Behind a trolley's chassis, the sliding front leg ends in a heel that does three jobs: it stops the leg from sliding out forwards, takes the fitter's foot, and props the machine when it is leant back.

Measure rearwards from the end of the leg's guide, a square tube 47 mm outside and 41 inside. The leg, 40 mm square, sticks out 50 mm and has a 10 mm cross pin at 25. An 18 mm round foot bar crosses the heel at 92 and reaches 200 mm to the left of the centreline; someone treads on it with 700 N. A flat steel prop plate closes the rear end, behind the bar, and lands with about 1.3 kN.

The heel must come off so that the leg can be drawn out. It is used on wet sites, 150 a year.

A piece of 47 × 47 × 3 S355 tube fits over the leg with 0.5 mm a side. Its end wall also meets the guide's end wall squarely, which makes the stop without another part.

Treading on the end of the bar twists the heel with up to 700 N × 0.2 m = 140 N m. The pin takes that before the square leg does: in its 10.2 mm holes through heel and leg it binds after about 0.6° of twist, and the leg, with 0.5 mm a side, only after about 2°. The leg's walls are 37 mm apart between their middles, so each bears up to 140 N m / 0.037 m = 3.8 kN from the pin, or 126 MPa on 3 × 10 mm, well under the 355 MPa at which S355 yields.

The tube is sawn to 120 mm, which leaves 19 mm behind the bar's hole for the prop plate's weld. The prop's 1.3 kN acts 70 mm beyond the leg's end: 91 N m on 6.8 cm³, or 13 MPa. Two holes are drilled through both walls: 10.2 mm for the pin that lets the heel come off, and 18.2 mm for the bar, which is welded in. The heel is zinc-plated.

CAD program (OpenSCAD, mm):

```openscad
// Heel.

$fn = 96;

sleeve = [47, 47, 3];  // width, depth, wall: drawn tube without an inner seam, which slides over the leg
heel_l = 120;
heel_bolt = 25;
foot_bar_at = 92;
foot_bar_d = 18;
eps = 0.01;

module rounded_rectangle(width, depth, r) {
    offset(r) square([width - 2 * r, depth - 2 * r], center = true);
}

// A round hole along x, through both walls.
module bore(z, d) {
    translate([-sleeve[0], 0, z])
        rotate([0, 90, 0])
            cylinder(d = d, h = 2 * sleeve[0]);
}

module hollow_section(width, depth, wall) {
    difference() {
        rounded_rectangle(width, depth, 2 * wall);
        rounded_rectangle(width - 2 * wall, depth - 2 * wall, wall);
    }
}

module heel() {
    difference() {
        linear_extrude(heel_l) hollow_section(sleeve[0], sleeve[1], sleeve[2]);
        bore(heel_bolt, 10.2);
        bore(foot_bar_at, foot_bar_d + 0.2);
    }
}

heel();
```
